The ends of our quadcopter's arms get scraped on gravel and knocked with up to 50 N. This part covers the edge and underside of one motor pad. It must stay on in flight and come off by hand. Quantity: 2,000 a year.

From the motor's axis, with u outward along the arm: the pad is 3 mm thick. A 16.7 mm beam flares from u = -13.5 to ears at (±5.3, ±12.5), with a notch of 5.5 mm radius between the ears on each side. Flanks of 70 mm radius run to (16.7, ±1.75), where a 3.5 mm fork opens, its round end at u = 10.25. Outside corners are rounded to 0.7 mm.

The motor sits on the pad's top face and must touch nothing else. Its M3 screws come from below on 16 and 19 mm circles, at 45 degrees to the arm. Their heads, up to 5.7 mm across, must bear on the pad. The shaft needs a 7.3 mm hole.

A soft tray that grips the pad needs no fastener. TPU stretches over the ears and takes scraping, and at 2,000 a year a simple two-plate mould beats printing.

The pocket follows the pad 0.3 mm undersize all round. A tongue fills the fork and the wall dips into the side notches, which stops the tray from sliding along the arm. A 0.5 mm lead-in at 45 degrees starts the pad into the pocket.

The floor is 2.2 mm thick. The rim rises 2.6 mm above it, 0.4 mm short of the pad's top face, so the motor never sits on plastic. Four windows 6 mm wide let the screw heads through to the pad; clamped TPU would creep and loosen them.

The outside has 3 degrees of draft, widest at the rim, where the mould parts. The windows and shaft hole have 2 degrees. The gripping wall is short and soft enough to leave the core without draft. The floor ends in an arc under the beam.

The model, in CadQuery:

```python
"""Motor guard. A tray about the motor's axis, open toward the beam; its tongue fills the pad's fork."""

import math

import cadquery as cq

ARM_W = 16.7
FLARE_U = -13.5
EAR_U, EAR_V = 5.3, 12.5
NOTCH_R = 5.5
TIP_U, TIP_V, FLANK_R = 16.7, 1.75, 70
FORK_U = 12
PAD_CORNER_R = 0.7
RELIEF_D = 7.3  # clears the motor's shaft and circlip
MOTOR_PCD_SMALL, MOTOR_PCD_LARGE = 16, 19  # M3 motor patterns, 16 x 16 and 16 x 19
GUARD_WALL, GUARD_FLOOR, GUARD_RIM = 1.7, 2.2, 2.6
GUARD_HEEL_R = 18.5
GUARD_H = GUARD_FLOOR + GUARD_RIM
GUARD_TONGUE_U, GUARD_GROOVE_R = 16.4, 0.5
GUARD_GRIP = 0.3  # the soft rim is stretched this far on each side of the pad
GUARD_EDGE, GUARD_LEAD_IN = 0.3, 0.5
GUARD_DRAFT, WINDOW_DRAFT = 3, 2  # degrees, on the outer wall and in the floor's openings
WINDOW_W = 6  # passes ISO 7380 and ISO 4762 M3 heads, so that the motor screws seat on the arm and clamp no soft plastic


def meeting(a, a_r, b, b_r):
    """The point at these distances from a and b, to the left of the way from a to b."""
    dx, dy = b[0] - a[0], b[1] - a[1]
    gap = math.hypot(dx, dy)
    along = (a_r**2 - b_r**2 + gap**2) / (2 * gap)
    across = math.sqrt(a_r**2 - along**2)
    return a[0] + (along * dx - across * dy) / gap, a[1] + (along * dy + across * dx) / gap


def toward(a, b, distance):
    """The point at this distance from a, toward b."""
    gap = math.dist(a, b)
    return a[0] + (b[0] - a[0]) * distance / gap, a[1] + (b[1] - a[1]) * distance / gap


# Centres of the pad's arcs and of its rounded corners, on the +Y side
FLARE_R = ((EAR_U + FLARE_U) ** 2 + (EAR_V - ARM_W / 2) ** 2) / (2 * (EAR_V - ARM_W / 2))
FLARE = (FLARE_U, ARM_W / 2 + FLARE_R)
NOTCH = (0, EAR_V + math.sqrt(NOTCH_R**2 - EAR_U**2))
FLANK = meeting((TIP_U, TIP_V), FLANK_R, (EAR_U, EAR_V), FLANK_R)
REAR_EAR = meeting(NOTCH, NOTCH_R + PAD_CORNER_R, FLARE, FLARE_R + PAD_CORNER_R)
FRONT_EAR = meeting(NOTCH, NOTCH_R + PAD_CORNER_R, FLANK, FLANK_R - PAD_CORNER_R)
TIP_Y = TIP_V + PAD_CORNER_R
TIP = (FLANK[0] + math.sqrt((FLANK_R - PAD_CORNER_R) ** 2 - (TIP_Y - FLANK[1]) ** 2), TIP_Y)


def outline(height, points, radii):
    """A closed outline from its +Y half. Radii run from heel to nose: 0 is a line, a negative one a hollow."""
    path = points + [(x, -y) for x, y in reversed(points)]
    sketch = cq.Workplane("XY", origin=(0, 0, height)).moveTo(*path[0])
    for start, end, radius in zip(path, path[1:] + path[:1], radii[1:] + radii[-2::-1]):
        if radius:
            rise = math.sqrt(max(radius**2 - (math.dist(start, end) / 2) ** 2, 0))
            sketch = sketch.sagittaArc(end, radius - math.copysign(rise, radius))
        else:
            sketch = sketch.lineTo(*end)
    return sketch.close()


def pad_side(amount):
    """The pad's side from flare to tip, moved outward: its points and the radii between them."""
    corner = PAD_CORNER_R + amount
    points = [
        (FLARE_U, ARM_W / 2 + amount),
        toward(REAR_EAR, FLARE, corner),
        toward(REAR_EAR, NOTCH, corner),
        toward(FRONT_EAR, NOTCH, corner),
        toward(FRONT_EAR, FLANK, -corner),
        toward(TIP, FLANK, -corner),
    ]
    return points, [amount - FLARE_R, corner, amount - NOTCH_R, corner, FLANK_R + amount]


def grown_pad(height, amount):
    """The pad's outline moved outward, in true lines and arcs."""
    points, radii = pad_side(amount)
    fork = TIP_V - amount
    return outline(
        height,
        [(-2 * GUARD_HEEL_R - amount, ARM_W / 2 + amount)] + points + [(TIP[0], fork), (FORK_U, fork)],
        [0, 0] + radii + [PAD_CORNER_R + amount, 0, -fork],
    )


def guard_blank():
    """The guard's outside, before its pocket and windows: widest at the rim, drafted toward the floor."""
    points, radii = pad_side(GUARD_WALL)
    corner = PAD_CORNER_R + GUARD_WALL
    heel_y = ARM_W / 2 + GUARD_WALL - PAD_CORNER_R
    heel = (-math.sqrt((GUARD_HEEL_R - PAD_CORNER_R) ** 2 - heel_y**2), heel_y)
    groove_x = GUARD_TONGUE_U + GUARD_GROOVE_R
    groove = (groove_x, TIP[1] - math.sqrt((corner + GUARD_GROOVE_R) ** 2 - (groove_x - TIP[0]) ** 2))
    return (
        outline(
            GUARD_H,
            [toward(heel, (0, 0), -PAD_CORNER_R), (heel[0], heel_y + PAD_CORNER_R)]
            + points
            + [toward(TIP, groove, corner), (GUARD_TONGUE_U, groove[1])],
            [GUARD_HEEL_R, PAD_CORNER_R, 0] + radii + [corner, -GUARD_GROOVE_R, 0],
        )
        .extrude(-GUARD_H, taper=GUARD_DRAFT)
        .faces("<Z").edges().chamfer(GUARD_EDGE)
        .faces(">Z").edges().fillet(GUARD_EDGE)
    )


def guard_pocket():
    """The pad's seat, with a lead-in at its mouth. Its short wall grips the pad, and so has no draft."""
    return (
        grown_pad(GUARD_H - GUARD_LEAD_IN, GUARD_LEAD_IN - GUARD_GRIP)
        .extrude(2 * GUARD_LEAD_IN)
        .faces("<Z").edges().chamfer(GUARD_LEAD_IN)
        .faces("<Z").wires().toPending()
        .extrude(GUARD_LEAD_IN - GUARD_RIM)
    )


blank, pocket = guard_blank(), guard_pocket()

# Four slots on the diagonals, between the two motor patterns
inner, outer = MOTOR_PCD_SMALL / 2, MOTOR_PCD_LARGE / 2
windows = (
    cq.Workplane("XY")
    .polarArray((inner + outer) / 2, 45, 360, 4)
    .slot2D(outer - inner + WINDOW_W, WINDOW_W)
    .extrude(GUARD_FLOOR, taper=-WINDOW_DRAFT)
)
relief = cq.Workplane("XY").circle(RELIEF_D / 2).extrude(GUARD_FLOOR, taper=-WINDOW_DRAFT)

result = blank.cut(pocket).cut(windows).cut(relief)
```
